A percolator's coffee basket slides over an 8 mm upright tube, and this part lines the hole in its floor so that grounds cannot fall past the tube. Work from the underside of the basket's floor, which is 0.5 mm aluminium with a 10.2 mm hole. A conical bead on the tube, 10 mm across at its widest, carries the basket through this part, whose lower end should lie 0.8 mm below the datum. Above, a perforated water spreader with a 10.5 mm hole has its dish between 20 and 20.7 mm, and the tube itself ends at 32 mm. The load is about 1.5 N, in hot coffee. Make 50,000 a year, fixed to the basket for good.

A 10 mm tube with a 0.8 mm wall suits both neighbours: its 8.4 mm bore slides on the upright tube with 0.2 mm all round, and its outside passes the spreader's hole. It is aluminium 3003 tube, sawn and tumbled, and must be ordered annealed (temper O). The flare stretches the tube's end from 9.2 mm mean diameter to 13.2 mm, by 43%: soft tube takes that, half-hard H14 would crack.

It stands 25 mm above the basket's floor sheet, so its top is nearly 5 mm above the spreader's dish. Water lying in the dish drains through the spreader's holes before it can run down the bore, and grounds are kept out.

A folded bead, 13.2 mm across and 1.6 mm thick, lies on top of the basket's floor. The lower end is flared to the same diameter underneath, so the thin sheet is gripped from both sides. The flare is one wall thick, which brings the bore's lower edge to 0.8 mm below the floor, where it rests on the conical bead.

CAD program (FreeCAD, mm):

```python
"""Basket sleeve. Z = 0 is the top of the basket's floor sheet, 0.5 mm above the brief's datum."""

import FreeCAD as App
import Part
from FreeCAD import Vector

SLEEVE_D = 10
TUBE_T = 0.8
BEAD_OUT = 1.6
BASKET_H = 25
BASKET_T = 0.5
d = SLEEVE_D
length = BASKET_H
sheet = BASKET_T

r = d / 2 + BEAD_OUT
bottom = -sheet - TUBE_T

bead = Part.makeCylinder(r, 2 * TUBE_T)
rims = [e for e in bead.Edges if isinstance(e.Curve, Part.Circle)]
bead = bead.makeFillet(0.6, rims)

sleeve = Part.makeCylinder(d / 2, sheet + length, Vector(0, 0, -sheet))
flange = Part.makeCylinder(r, TUBE_T, Vector(0, 0, bottom))
bore = Part.makeCylinder(d / 2 - TUBE_T, length - bottom + 2, Vector(0, 0, bottom - 1))

tube = bead.multiFuse([sleeve, flange]).cut(bore).removeSplitter()

result = tube
Part.show(result)
```
